Two 16 mm ultrasonic transducers at the front of a toy robot car need a carrier that also holds their circuit and plugs into the deck, 20,000 a year. Taking the carrier's centre as datum, the transducers sit on its front at x = ±13.3, y = -0.5 mm, each with two pins at 10 mm spacing one above the other, and a four-pin header of 0.64 mm square pins at 2.54 mm pitch is soldered in at y = -4, centred. Headlamps on both sides leave a gap 50 mm wide, the deck lies 13 mm below the datum, and the only load is the assembly's own 8 g and a child's fingers.

Pins and circuit both want a printed board, so this is 1.6 mm FR4, routed from a panel and drilled.

It measures 49 by 22 mm. That leaves 0.5 mm to the headlamps on each side and about 2 mm to the deck, and there is a 3 mm margin outside each transducer. The header's row fits between the two cans, which are 10.6 mm apart, so its pins can be soldered from the front. All pin holes are 1.0 mm.

The small parts of the circuit go on the back, because the transducers cover 37% of the front and leave only narrow margins and the gap with the header's joints.

In the panel each board hangs on a tab at either end. A row of four 0.6 mm holes at 1.1 mm pitch lets it snap off, and half of each hole remains in the edge. The corners are rounded by 2.5 mm for the fingers that plug it in. Four 2.8 mm holes lie near the corners, 43 by 16 mm apart; the header alone carries the board.

The part in FreeCAD (millimetres):

```python
"""Sonar board. x and y count from its centre; z = 0 is its back, and the transducers sit on the front at z = 1.6."""

import FreeCAD as App
import Part
from FreeCAD import Vector

BOARD = 1.6  # thickness
PIN_PITCH = 2.54
PIN_HOLE = 1.0
SONAR_W, SONAR_H, SONAR_CORNER_R, SONAR_HOLES, SONAR_HOLE_D = 49, 22, 2.5, (43, 16), 2.8
BARREL_PITCH = 26.6
BARREL_Y = -0.5
BARREL_PINS = 10
HEADER_Y = -4
BITES, BITE_PITCH, BITE_D = 4, 1.1, 0.6  # what is left of the drilled break-off tab on each end


def row(count, pitch):
    return [(k - (count - 1) / 2) * pitch for k in range(count)]


def drill(x, y, diameter):
    return Part.makeCylinder(diameter / 2, BOARD + 2, Vector(x, y, -1))


board = Part.makeBox(SONAR_W, SONAR_H, BOARD, Vector(-SONAR_W / 2, -SONAR_H / 2, 0))
corners = [e for e in board.Edges if e.BoundBox.ZLength > BOARD / 2]
board = board.makeFillet(SONAR_CORNER_R, corners)

holes = []
for y in row(BITES, BITE_PITCH):
    bite = drill(SONAR_W / 2, y, BITE_D)
    holes += [bite, bite.rotated(Vector(0, 0, 0), Vector(0, 0, 1), 180)]
for x in row(2, SONAR_HOLES[0]):
    for y in row(2, SONAR_HOLES[1]):
        holes.append(drill(x, y, SONAR_HOLE_D))
for x in row(2, BARREL_PITCH):
    for y in row(2, BARREL_PINS):
        holes.append(drill(x, BARREL_Y + y, PIN_HOLE))
for x in row(4, PIN_PITCH):
    holes.append(drill(x, HEADER_Y, PIN_HOLE))

result = board.cut(holes)
Part.show(result)
```
